We need the shaft that takes 19.5 Nm at peak from a gearbox's hollow shaft to a belt pulley. Zero is the hollow shaft's end face on the pulley's side.

Into the gearbox: the bore is 15 mm for the first 53.5 mm, then 14 mm for 30 mm up to the far end. A shrink disc clamps there, between 68.5 and 83 mm, because only that side can be reached with a socket.

Toward the pulley: its coupling half, size 14 with two 45° claws 11.5 mm long and 29.6 mm in diameter, has its base 49 mm away. A 10 mm thick elastic spider sits midway between the two halves. Everything turns inside a 36 mm bore. 50 a year, dry surroundings.

The clamping point lies at the far end, so the shank runs 83.5 mm through the whole gearbox. Its last 31 mm are ground to 14.01 mm for the shrink disc. The rest is 14.98 mm and is guided by the wider bore, so the tight fit begins only in the last 30 mm of the push. A 22 mm shoulder stops against the hollow shaft.

Torsion is mild: 16 × 19,500 / (π × 14³) = 36 MPa in the 14 mm shank, which C45 bears without hardening.

The second coupling half is part of the shaft, which saves a hub and its joint. Its base lies at 36 mm, 13 mm from the pulley's. With claws 11.5 mm long, 1.5 mm remains between tips and bases, and the spider is held over its full 10 mm. The stub is turned from both ends and the claws are milled.

CAD program (CadQuery, mm):

```python
"""Drive stub."""

import math

import cadquery as cq

SNUG = 0.02  # comes off a shaft that slides in by hand, g6
SEAT = 0.01  # added to a shaft under a shrink disc, j6
EDGE = 0.5  # lead-in and edge chamfer
BLOCK_W = 80
PULLEY_BORE = 14
CLAW_D, CLAW_L, CLAW_ANGLE = 29.6, 11.5, 45  # claw coupling size 14
CLAW_BASE = 27.5
CLAW_GAP = 13
CASE_H = 68
COVER_T = 8
COVER_RECESS, COVER_SHIM = 9, 0.5  # how deep the gearbox's cover is seated, and the shim under it
COVER_SEAT = CASE_H / 2 - COVER_RECESS
COVER_Z = COVER_SEAT + COVER_SHIM
COVER_TOP = COVER_Z + COVER_T
SHAFT_D, PILOT_D = 14, 15  # the hollow shaft's bore under the shrink disc, and on the pulley's side
HOLLOW_TOP = 50
SHRINK_SEAT = 30  # so much of the bore has the close fit that a shrink disc asks for
ADAPTER_L = 36
STUB_NECK, STUB_HUB = 22, 8  # the neck's diameter, and the hub's length behind the claws
DRIVE_Y = BLOCK_W / 2 + ADAPTER_L + CASE_H / 2


def claw_gaps():
    """What is milled away between the two claws of a coupling half."""
    angles = [math.radians(CLAW_ANGLE / 2 + a) for a in (0, 90 - CLAW_ANGLE / 2, 180 - CLAW_ANGLE)]
    gap = (
        cq.Workplane("XY", origin=(0, 0, STUB_BASE))
        .polyline([(0, 0)] + [(CLAW_D * math.cos(a), CLAW_D * math.sin(a)) for a in angles])
        .close()
        .extrude(CLAW_L)
    )
    return gap.add(gap.rotate((0, 0, 0), (0, 0, 1), 180))


STUB_BASE = DRIVE_Y - COVER_TOP - CLAW_BASE - CLAW_GAP
STUB_SHANK = COVER_TOP + HOLLOW_TOP


def drive_stub_corners():
    """It runs right through the hollow shaft, whose shrink disc lies on the gearbox's free side."""
    seat, pilot, step, top = SHAFT_D + SEAT, PILOT_D - SNUG, SHRINK_SEAT + 1 - STUB_SHANK, STUB_BASE + CLAW_L
    corners = [(seat, -STUB_SHANK), (seat, step), (pilot, step + 2), (pilot, 0), (STUB_NECK, 0), (STUB_NECK, STUB_BASE - STUB_HUB), (CLAW_D, STUB_BASE - STUB_HUB),
               (CLAW_D, top), (PULLEY_BORE, top), (PULLEY_BORE, STUB_BASE), (0, STUB_BASE), (0, -STUB_SHANK)]
    return [(d / 2, z) for d, z in corners]


stub = (
    cq.Workplane("XZ")
    .polyline(drive_stub_corners())
    .close()
    .revolve(360, (0, 0, 0), (0, 1, 0))
    .faces("<Z")
    .edges()
    .chamfer(1)
    .edges(cq.selectors.RadiusNthSelector(-1))
    .chamfer(EDGE)
    .cut(claw_gaps())
)

result = stub
```
